Some 8,000 flask heaters a year each need something to keep the hem of a soft glass-fibre nest round and stop it being pulled out through the opening with the flask. Taking the underside of the housing's lip as zero, the opening is Ø100.8, the lip's wall behind it is Ø105.6 outside, and the housing's top closes the space at 8.2 mm; the hem comes outward at zero and turns up round the part, to be sewn to it with 0.6 mm thread. Insulation with a Ø106 bore pushes up from below, and the place is hot and sometimes wet with spilled chemicals.

The part has to be larger than the opening, hold its shape and resist heat and spills. A hoop bent from 304 stainless strip, its ends butt-welded and dressed flush, does this with one radius and no tooling of its own. Left unwelded, the ends could slide past each other and let the hoop shrink through the opening.

The strip is 1 × 6 mm and stands on edge. Against sagging between stitches its stiffness goes with 1 × 6³, where the same strip laid flat has 6 × 1³, so it is 36 times stiffer this way up. The height of 6 mm leaves 2.2 mm below the housing's top.

The inside is Ø110. That clears the lip's wall by 2.2 mm a side, room for the 0.6 mm thread, and is 9 mm more than the opening, so the hoop can't come through. It is also wider than the insulation's bore, which therefore supports it from below.

The model, in OpenSCAD:

```openscad
// Rim ring.

$fn = 192;

RING_T = 1;
RING_H = 6;
HEM_R = 56;

eps = 0.01;

// The hem is laced to it with glass thread; it stands behind the lip and can't pass the mouth
difference() {
    cylinder(r = HEM_R, h = RING_H);
    translate([0, 0, -eps])
        cylinder(r = HEM_R - RING_T, h = RING_H + 2 * eps);
}
```
